A torque-measuring shaft in a robot joint is too slender for a grease seal to run on, and needs a cover that gives the seal its track without carrying any torque past the gauges. From the shaft's lower end, its lower flange is 39 mm across and 4 mm high, with the first 2.2 mm inside a housing; above that the housing's bore is 43 mm. The upper flange is 33 mm across from 35.5 to 39.3 mm, a gear cup's floor lies at 40.5 mm, and the seal, made for a 42 mm shaft, sits at 32 to 36 mm. The joint turns at up to 25 rpm, in grease, and 8,000 are needed a year.

If the cover touched both flanges, it would twist with the shaft and steal torque from the gauges. So it is fixed at one end only: bonded round the lower flange and standing on top of it. At the upper flange it ends in an inward lip that stays 0.1 mm clear, which also leaves grease only a narrow way in.

The sleeve is turned from aluminium, 42 mm outside and 36.1 mm long. It starts 0.2 mm above the housing's seat and ends 2 mm short of the cup. A wall of 2.5 mm keeps the track round and still leaves room for the gauges within a 37 mm bore.

Bare aluminium can wear under a seal's lip, so the track's life is still to be tested. At 25 rpm the lip rubs at only about 0.055 m/s.

The part in build123d (millimetres):

```python
"""Large sealing sleeve. The seal's track. It stands on the shaft's lower flange and clears the upper one, so that all torque passes the gauges.

The shaft's lower end, from which the brief measures, lies at z = -58.
"""

from types import SimpleNamespace
from build123d import *

LINK_R, WRIST_R = 55, 44
GROOVE_AT = 15
NOTCH_DEPTH = 2
EDGE = 0.4
BOND = 0.03
LARGE = SimpleNamespace(
    name="Large", link=LINK_R, rim=48, floor=44, groove=5.6, root=4.6, land=8.6, seat=50.6, notch=4.5, clamp=4, clamp_thread=8.5, clamp_at=49.5, boss=10.4, grip=13.5,
    clamp_screws=(20, 25), dowel=(6, 4.3, 8), stop=(5, 16, 12), stop_at=40,
    main=(60, 76, 8), main_play=0, main_top=-10, waist=35, nose=-26, pitch=1, nut=33, seal=(42, 52, 4), bolts=12, screw=2.5, ring_bolts=41, ring=7,
    size=20, ratio=120, cup=25.2, spline=(32, -2, 9), cup_floor=-17.5, hub=16.5, hub_screw=3, hub_bolts=13.4, spline_screw=(3, 16), spline_bolts=29, v_ring=(20, 28, 6),
    tube=8, web=9.7, shaft_end=-58, end_bolts=16.4, end=4.5,
    lower=(25, 37, 7), lower_at=11, upper=(20, 32, 7), stator=32, air_gap=22, stack=(21, 37), spigot=34, motor_bolts=39.7, cover_at=46,
    rated=64, peak=113, speed=150, slips=0.9)
SMALL = SimpleNamespace(
    name="Small", link=WRIST_R, rim=38, floor=35, groove=4.4, root=3, land=6.5, seat=40.4, notch=3.5, clamp=3, clamp_thread=6.5, clamp_at=39.6, boss=8.4, grip=11.3,
    clamp_screws=(16, 20), dowel=(5, 3.3, 6), stop=(2.5, 12, 8), stop_at=33,
    main=(50, 61, 5), main_play=0.008, main_top=-10.5, waist=27, nose=-22, pitch=0.75, nut=27.6, seal=(30, 37, 4), bolts=8, screw=2, ring_bolts=32.8, ring=5,
    size=14, ratio=80, cup=17.6, spline=(23.5, 3, 10), cup_floor=-12.5, hub=12, hub_screw=2.5, hub_bolts=9.4, spline_screw=(2, 12), spline_bolts=21, v_ring=(13.6, 19.6, 4.5),
    tube=5.5, web=6.8, shaft_end=-29.5, end_bolts=10.9, end=3,
    lower=(17, 26, 5), lower_at=11.8, upper=(15, 24, 5), stator=25, air_gap=17.5, stack=(20, 28), spigot=27.5, motor_bolts=32.2, cover_at=36,
    rated=12, peak=23, speed=301, slips=0.25)
FLANGE = 4
SENSOR_DISC = 1.5
END_PILOT = 2.2
STOP_GAP = 0.5
SHIM, SLIP_RING = 0.2, (0.75, 6)  # friction shims; height and width of the brake's tolerance ring
ROD = 10


def outline(corners, plane=Plane.XY):
    """A face from corners (u, v) or (u, v, radius)."""
    with BuildSketch() as sketch:
        with BuildLine():
            Polyline(*[c[:2] for c in corners], close=True)
        make_face()
        for u, v, *radius in corners:
            if radius:
                fillet(sketch.vertices().sort_by_distance((u, v, 0))[0], radius[0])
    return plane * sketch.sketch.face()


def half_section(corners):
    """The section of a turned piece from (radius, z) corners, with its sharp outside edges broken."""
    points = [Vector(c) for c in corners]
    sense = sum(a.cross(b).Z for a, b in zip(points, points[1:] + points[:1]))
    broken = []
    for before, at, after in zip(points[-1:] + points, points, points[1:] + points[:1]):
        back, on = before - at, after - at
        short = min(back.length, on.length)
        size = short if short < 0.65 else min(EDGE, round(short / 3, 1))  # a low step is all chamfer
        sharp = at.X > 0 and on.cross(back).Z * sense > 0 and back.get_angle(on) < 100
        broken += [at + back.normalized() * size, at + on.normalized() * size] if sharp else [at]
    return outline(list(dict.fromkeys((round(p.X, 6), round(p.Y, 6)) for p in broken)), Plane.XZ)


for d in (LARGE, SMALL):
    d.top, d.near = GROOVE_AT + d.land, GROOVE_AT - d.land  # outer faces of a groove's rims
    d.main_low = d.main_top - d.main[2]
    d.shaft_top = d.cup_floor - 1
    d.disc, d.gauge = d.shaft_end - SENSOR_DISC - 2 * SHIM, d.shaft_end + FLANGE + (12 if d is LARGE else 1.5)
    d.cover_top = d.cover_at + d.upper[2] + 1.5
    d.board = d.cover_top + ROD
    d.motor_bore, d.rotor_seat, d.star_seat = d.tube + 0.5, d.lower[0] / 2 + 0.5, d.upper[0] / 2 + 1
    d.wave_seat, d.encoder_seat = d.lower[0] / 2 - 1, d.upper[0] / 2 - 0.3
    d.cover_bolts, d.cover_r = d.stator + d.screw / 2 + 1.4, d.stator + d.screw + 2.8
    d.star, d.star_bore = (d.stack[1], d.cover_at - 1), d.star_seat + SLIP_RING[0]
    d.ring_low = 0.3 - d.near  # the flange ring bears on the bearing, and stays clear of the housing's face
    d.collar = d.ring_low + d.stop[2] + STOP_GAP
    d.stop_low = d.ring_low + d.ring + STOP_GAP
    d.spline_thread = d.spline[1] - d.spline[2] + d.spline_screw[1] + 0.8
    d.sleeve, d.flat, d.notch_at = d.seal[0] / 2 - 1.5, d.floor - 0.6, d.floor - NOTCH_DEPTH
LARGE.leads, SMALL.leads = (45, 50, 29, 50, 22), (45, 50, 23, 50, 22)
d = LARGE

low, seat, top, track = d.shaft_end + END_PILOT + 0.2, d.shaft_end + FLANGE, d.shaft_top - 1, d.seal[0] / 2
with BuildPart() as sleeve:
    revolve(half_section([(d.sleeve + BOND, low), (track, low), (track, top), (d.hub + 0.1, top), (d.hub + 0.1, top - 2), (d.sleeve - 1, top - 2),
                          (d.sleeve - 1, seat), (d.sleeve + BOND, seat)]), Axis.Z)

result = sleeve.part
```
